Holds both ends of a toothed belt on a robot's carriage, and is what lands when the carriage falls.

Datum: midway between its two fixing screws, on the carriage's pocket floor; x away from the belt, y toward the rail, z up, mm.

- Screws: M3 along y, at z ±6, from the carriage side.
- Pocket wall at x 4; beyond it the carriage's back lies at y 3.6.
- Belt: GT2, pitch 2, from y 0.1 to 6.1. Its teeth point toward +x from x -3.6. The two ends meet here, at least five teeth each, pressed on from the other side.
- Rail's face at y 10.1; another belt run beyond x 8.7.
- Landing buffer below: x -1.5 to 8.5, y 5.1 to 10.1.
- Loads: up to 34 N on one belt end, 12 N from the belt's tension and 22 N from the motor; about 560 N upward on landing, an estimate.
- 300 needed a year.

One small block has to grip teeth and take a blow, so I mill it from 6061.

It is 24 mm long: twelve tooth gaps, six for each belt end. The 34 N then comes to under 6 N a tooth. The gaps are 1.2 mm holes drilled in the solid and opened when the outline is milled, which spares a special tooth cutter.

For the landing, a heel reaches over the carriage's back to x 7.5, 1.2 mm short of the other belt run. The jaw is 9.3 mm high and clears the rail by 0.8 mm. It meets the buffer over 9 x 4.2 = 38 mm², so 560 N gives 15 MPa. The heel hangs 0.3 mm above the carriage's back, so the jaw is sure to seat on the pocket floor.

Two M3 threads lie 12 mm apart. Their friction must carry the landing, which is to be tested.

The model, in CadQuery:

```python
"""Belt jaw. The toothed jaw in whose middle the belt's ends butt; its heel lands on the lower stop.
Drawn from the brief's datum, but with z toward the rail and y down."""

import cadquery as cq

BELT_PITCH = 2
PULLEY_D = 12.2
GAP_D, GAP_DEPTH = 1.2, 0.75  # the room for one belt tooth
CARRIAGE_T = 6
PAD_U = -7
CLAMP_PITCH_U = 9
CLAMP_PITCH_Z = 12
JAW_U = PAD_U + CLAMP_PITCH_U / 2
GROOVE_FLOOR = 2.4
POCKET_RIGHT = 1.5
JAW_GAPS, JAW_H, HEEL_U, HEEL_PLAY = 12, 9.3, 5, 0.3  # six teeth for each end of the belt
JAW_L = JAW_GAPS * BELT_PITCH

BELT_FACE = -PULLEY_D / 2
JAW_FACE, JAW_BACK = BELT_FACE - JAW_U, POCKET_RIGHT - JAW_U
HEEL_BACK, HEEL_Z = HEEL_U - JAW_U, CARRIAGE_T - GROOVE_FLOOR + HEEL_PLAY
JAW_TEETH = [(JAW_FACE + GAP_DEPTH - GAP_D / 2, (k - (JAW_GAPS - 1) / 2) * BELT_PITCH) for k in range(JAW_GAPS)]
JAW_BOLTS = [(0, -CLAMP_PITCH_Z / 2), (0, CLAMP_PITCH_Z / 2)]

jaw = (
    cq.Workplane("XZ")
    .polyline([(JAW_FACE, 0), (JAW_BACK, 0), (JAW_BACK, HEEL_Z), (HEEL_BACK, HEEL_Z), (HEEL_BACK, JAW_H), (JAW_FACE, JAW_H)])
    .close()
    .extrude(JAW_L / 2, both=True)
)
jaw = jaw.cut(cq.Workplane("XY").pushPoints(JAW_TEETH).circle(GAP_D / 2).extrude(JAW_H))
jaw = jaw.cut(cq.Workplane("XY").pushPoints(JAW_BOLTS).circle(3 / 2).extrude(JAW_H))  # M3

result = jaw
```
